This compound gear passes the highest tooth load in a micro servo on to the output. It turns freely on a fixed Ø1 steel pin. From its underside, which runs on another gear, to the boss above it there is 5.9 mm.

Both mates lie on one axis, 6.1 mm from the pin. It is driven by a 10-tooth pinion, module 0.3, 20°, shift 0.3, tip Ø3.8, between -0.25 and 1.95, and is to turn at a third of that pinion's speed. It drives a 22-tooth wheel, module 0.4, tip Ø9.84, between 2.05 and 5.55, at 22:7.

The case leaves a radius of 5.05 up to 2.15 and 2.1 above that. Stall puts 61 mN·m through the gear and 40 N on the upper mesh; a third of that is lasting. Speed stays below 400 rpm. It runs lightly greased in damp air. Quantity: 500,000 a year.

The ratios give 30 teeth below and 7 above. Seven teeth are few, so I give the pinion a positive shift of 0.55, which thickens its roots. With a tip of Ø3.9 it fits the narrow upper room.

Wheel and pinion are moulded as one in acetal; a pressed joint would have to carry 61 mN·m on a core only 2.2 mm across. The pinion is 4.0 mm long and overlaps the output wheel's face by 0.25 mm at each end, so the full face bears wherever the gear floats. The wheel is 1.8 mm thick and Ø9.5.

The bore is Ø1.03. That leaves 0.6 mm of plastic under the pinion's roots and 0.03 mm of play, so the bore has to be held to about 0.01 mm. At 5.8 mm high the gear has 0.1 mm of end float. Three shallow wells in the underside keep gate stubs off the gear below.

The model, in build123d:

```python
"""Third gear."""

import math
from build123d import *

THIN_WALL = 1
UPPER_SEAM = 14.7
TOWER_TOP = 24.2
STACK_CENTRES = 6.1
MOTOR_CENTRES = 5.8
MESHES = [
    (0.2, 9, 49, 0.6, 1.19, 5, MOTOR_CENTRES),
    (0.25, 10, 39, 0.15, 1.56, 5, STACK_CENTRES),
    (0.3, 10, 30, 0.3, 1.9, 4.75, STACK_CENTRES),
    (0.4, 7, 22, 0.55, 1.95, 4.92, STACK_CENTRES),
]
PRESSURE_ANGLE, BACKLASH, ROOT_ROUND = 20, 0.1, 0.35  # backlash and height of the round root in modules
TIP_ROOM = 0.06  # under every tooth tip
WHEEL_FACE = [0.8, 0.9, 1.8, 3.5]  # first, second, third and output wheel
BOSS_H = 0.2
WHEEL_GAP = 0.25
WHEEL_Z = [UPPER_SEAM + BOSS_H + sum(WHEEL_FACE[:k]) + k * WHEEL_GAP for k in range(len(WHEEL_FACE))]
END_FLOAT, RUN = 0.1, 0.03  # play of a loose gear along its shaft and in its bore, which a lapped core pin holds to 0.01
GATES, GATE_CIRCLE_R, WELL_D, WELL_DEEP = 3, 2.8, 1.2, 0.3  # wells under the wheels hide the stubs of the gates
TOWER_CEILING = TOWER_TOP - THIN_WALL
PIN_D = 1
UP = (Align.CENTER, Align.CENTER, Align.MIN)


def level(z, base=0):
    """The plane at height z, in a piece whose origin lies at height base."""
    return Plane.XY.offset(z - base)


def polar(r, angle):
    return r * math.cos(angle), r * math.sin(angle)


def involute(angle):
    return math.tan(angle) - angle


def gear_outline(module, teeth, shift, root, tip, first):
    """Involute teeth with round roots, between two radii; the first tooth points along the angle first."""
    pressure, pitch = math.radians(PRESSURE_ANGLE), math.tau / teeth
    base, foot = module * teeth / 2 * math.cos(pressure), root + ROOT_ROUND * module
    thick = (math.pi / 2 + 2 * shift * math.tan(pressure) - BACKLASH / 2) / teeth + involute(pressure)
    start = max(base, foot)
    flank = [(r, thick - involute(math.acos(base / r))) for r in (start + (tip - start) * (k / 4) ** 1.5 for k in range(5))]
    low, high = flank[0][1], flank[-1][1]
    with BuildLine(mode=Mode.PRIVATE) as tooth:
        for side in (-1, 1):
            Spline(*(polar(r, side * half) for r, half in flank))
            if base > foot:
                Line(polar(foot, side * low), polar(base, side * low))
        ThreePointArc(polar(tip, -high), (tip, 0), polar(tip, high))
        ThreePointArc(polar(foot, low), polar(root, pitch / 2), polar(foot, pitch - low))
    rim = Wire([edge.rotate(Axis.Z, first + k * 360 / teeth) for k in range(teeth) for edge in tooth.edges()])
    return Face(rim)


def pinion_outline(mesh, toward):
    """A tooth points toward the wheel that it drives."""
    module, teeth, _, shift, tip, wheel_tip, centres = MESHES[mesh]
    return gear_outline(module, teeth, shift, centres - wheel_tip - TIP_ROOM, tip, toward)


def wheel_outline(mesh, toward):
    """A gap faces the pinion; the shift is what the centres leave over."""
    module, small, teeth, small_shift, small_tip, tip, centres = MESHES[mesh]
    pressure = math.radians(PRESSURE_ANGLE)
    working = math.acos(module * (small + teeth) / 2 * math.cos(pressure) / centres)
    shift = (involute(working) - involute(pressure)) * (small + teeth) / 2 / math.tan(pressure) - small_shift
    return gear_outline(module, teeth, shift, centres - small_tip - TIP_ROOM, tip, toward + 180 / teeth)


mesh = 2
toward_pinion = 180
top = TOWER_CEILING - BOSS_H - END_FLOAT
bore = PIN_D + RUN

high = top - WHEEL_Z[mesh]
with BuildPart() as gear:
    extrude(wheel_outline(mesh, toward_pinion), amount=WHEEL_FACE[mesh], dir=(0, 0, 1))
    extrude(level(WHEEL_FACE[mesh]) * pinion_outline(mesh + 1, 0 if mesh == 1 else 180), amount=high - WHEEL_FACE[mesh], dir=(0, 0, 1))
    with Locations(Plane((0, 0, 0), z_dir=(0, 0, -1))):
        CounterSinkHole(bore / 2, bore / 2 + 0.1, high, 90)
    with PolarLocations(GATE_CIRCLE_R, GATES):
        Cone(WELL_D / 2 + WELL_DEEP, WELL_D / 2, WELL_DEEP, align=UP, mode=Mode.SUBTRACT)

result = gear.part
```
